- Top plate of a drone on which crews mount a cinema camera of up to 1.6 kg; 41 N at full thrust.
- Datum in the plate's plane: drone's centre line, y toward the tail.
- It rests on risers with M3 threads at (±47.5, 29), (±29, −53.5) and (−7.5, −63). The front riser's rear wall meets the plate at y = −48.5, across the centre line.
- Cameras of several makes stand flat on it, held from below by 1/4-20 or 3/8-16 screws. They must be movable for balance.
- Crews also strap cameras down and need to secure their cables.
- Two M3 screws below the plate must be reached with a key at (±12.3, −75.3). Their heads, up to 6.8 mm wide, pass the same way.
- Dry outdoor use, 100 a year.

Crews will mount cameras that I can't foresee, so the plate offers many places. Nine holes of 6.6 mm take 1/4-20 screws. The foremost is at (0, −41), 7.5 mm from the front riser's wall. At (0, −45) it would have only 3.5 mm, and a cap screw's head needs 4.8 mm. Two more openings on the centre line join a 9.8 mm and a 6.6 mm hole, and so take either thread. Their centres are 6.4 mm apart, which leaves a neck of 5 mm that a 1/4-20 screw's 6.35 mm shank can't pass. With centres 3.3 mm apart there would be no such neck, and the screw's 9.5 mm head could slide over and slip through the 9.8 mm hole.

Slots 3.5 mm wide serve straps. Two windows with fingers and cleats hold cables. The five riser screws are countersunk, so a camera lies flat over them. Two 7.5 mm holes at the front let key and screws through.

The plate is 123 mm wide and 135.5 mm long, and narrows toward the nose. All these openings leave about 61 mm of width in the middle. With 41 N there, between supports 82.5 mm apart, the moment is 850 N mm. At 3 mm thickness that gives 9 MPa, and phenolic laminate bears about 100.

Routing cuts every opening from sheet without tooling, so a rich pattern costs only minutes.

CAD program (CadQuery, mm):

```python
"""Payload plate."""

import math

import cadquery as cq

PLATE_T = 3
M25_HOLE = 2.7
M3_HOLE = 3.2
SINK_D = 6.8  # for ISO 10642 M3
TAIL_SCREW, WING_SCREW, NOSE_SCREW = (47.5, 29), (29, -53.5), (-7.5, -63)
DRIVER_HOLE, DRIVER_HOLE_D = (12.3, -75.3), 7.5
QUARTER_INCH, THREE_EIGHTHS = 6.6, 9.8  # for 1/4-20 and 3/8-16 camera screws


def pair(*points):
    """Each point on the left and on the right."""
    return [(side * x, y) for x, y in points for side in (-1, 1)]


def symmetric(*half):
    """A closed outline from its right half, given from front to rear."""
    return [*half, *[(-x, y) for x, y in reversed(half)], half[0]]


def slot(start, end, width):
    """A cutter for a slot between the centres of its two round ends."""
    (x0, y0), (x1, y1) = start, end
    length = math.hypot(x1 - x0, y1 - y0) + width
    angle = math.degrees(math.atan2(y1 - y0, x1 - x0))
    return (
        cq.Workplane("XY")
        .center((x0 + x1) / 2, (y0 + y1) / 2)
        .slot2D(length, width, angle)
        .extrude(PLATE_T)
    )


PAYLOAD_SCREWS = pair(TAIL_SCREW, WING_SCREW) + [NOSE_SCREW]

slots = (((29, -38), (29, -18.5)), ((21.7, -72.5), (21.7, -47)), ((37.3, -46), (49.5, -24.5)), ((35.5, -10), (57.5, -10)))

# a cable window with three fingers and two cleats
crown = cq.Workplane("XY").slot2D(26, 10).extrude(PLATE_T)
for root, tip in (((-4, 2.5), (-11.3, 11.5)), ((0, 2.5), (0, 11.5)), ((4, 2.5), (11.3, 11.5))):
    crown = crown.union(slot(root, tip, 3.8))
cleats = cq.Workplane("XY").pushPoints(pair((5.1, 1.4))).rect(6.4, 3.4).extrude(PLATE_T).edges("|Z").fillet(1)
stems = cq.Workplane("XY").pushPoints(pair((3, 4))).rect(2.2, 6).extrude(PLATE_T)
crown = crown.cut(cleats).cut(stems)


def is_crown_corner(edge):
    """Whether an upright edge is at a stem's side or where an outer finger leaves the window."""
    x, y = abs(edge.Center().x), edge.Center().y
    return 3 < y < 6 and (abs(x - 4.1) < 0.1 or x > 8.4)


crown = crown.edges("|Z").filter(is_crown_corner).fillet(1)

plan = (
    cq.Sketch()
    .polygon(symmetric((18.3, -96.5), (32.5, -65), (61.5, -13), (61.5, 39), (33, 39), (13, 30.5)))
    .vertices()
    .filter(lambda vertex: abs(vertex.Center().y + 65) < 1)
    .fillet(60)
    .reset()
    .vertices()
    .filter(lambda vertex: abs(vertex.Center().y + 65) > 5)
    .fillet(5)
    .reset()
)
plate = cq.Workplane("XY").placeSketch(plan).extrude(PLATE_T)
for side in (-1, 1):
    for (x0, y0), (x1, y1) in slots:
        plate = plate.cut(slot((side * x0, y0), (side * x1, y1), 3.5))
for x, y in pair((36, 5.8)):
    plate = plate.cut(crown.translate((x, y, 0)))

plate = (
    plate.faces(">Z")
    .workplane(origin=(0, 0, PLATE_T))
    .pushPoints(pair((46.5, 35.7)))
    .slot2D(24, 2.8)
    .cutThruAll()
    .pushPoints([(0, 17.5), (0, -15.8)])
    .hole(THREE_EIGHTHS)
    .pushPoints([(0, 23.9), (0, -9.4)])  # a neck of 5 keeps a 1/4-20 screw out of the wider hole
    .hole(QUARTER_INCH)
    .pushPoints(pair((12.3, 26), (12.3, -0.5), (12.3, -28.5)) + [(0, 4.5), (0, -28.5), (0, -41)])  # the last leaves a screw's head room behind the front riser
    .hole(QUARTER_INCH)
    .pushPoints(pair((39.5, -20.8), DRIVER_HOLE))
    .hole(DRIVER_HOLE_D)
    .pushPoints(pair((58, 30), (58, 3.5), (19, -40.3), (15.5, -89)) + [(0, -90.5)])
    .hole(M25_HOLE)
    .pushPoints(PAYLOAD_SCREWS)
    .cskHole(M3_HOLE, SINK_D, 90)
)

result = plate
```
